- A weight bench rolls on two small wheels when its front end is lifted. Each wheel needs something to turn on that lets its screw be done up tight.
- Datum: the wheel's middle plane, on its axis.
- Wheel: polypropylene, 20 mm wide, bore 10.3 mm.
- Two steel lugs, 3 mm thick, with inner faces 11 mm either side of the datum and holes of 6.6 mm. They can be drawn in slightly.
- An M6 screw with a lock nut passes through everything.
- Load: up to 200 N per wheel, at walking pace, for a few metres at a time.
- Indoors, no greasing.
- 4,000 a year, two per bench.

If the screw clamped the lugs directly, they would pinch the wheel. This tube takes the clamp instead, and the wheel turns on its outside.

It is 21.5 mm long. That is 0.5 mm less than the gap between the lugs, so they close onto it, and 1.5 mm more than the wheel, which stays free. The outside is 10 mm, 0.3 mm under the wheel's bore.

A 1.5 mm wall leaves a 7 mm bore for the M6 screw. The section is 40 mm², so a 5 kN clamp gives 125 MPa, which mild steel S235 carries.

The shape is a plain length of tube, so it is sawn, tumbled to remove burrs, and zinc plated. Plating is thin enough to keep the running fit.

The model, in CadQuery:

```python
"""Wheel spacer."""

import cadquery as cq

LIGHT = 1.5
PLAY = 0.5
WHEEL_W = 20
AXLE_D, WHEEL_GAP = 10, WHEEL_W / 2 + 1  # the wheel runs on a spacer that its screw clamps

result = (
    cq.Workplane("XY")
    .cylinder(2 * WHEEL_GAP - PLAY, AXLE_D / 2)
    .faces(">Z")
    .workplane()
    .hole(AXLE_D - 2 * LIGHT)
)
```
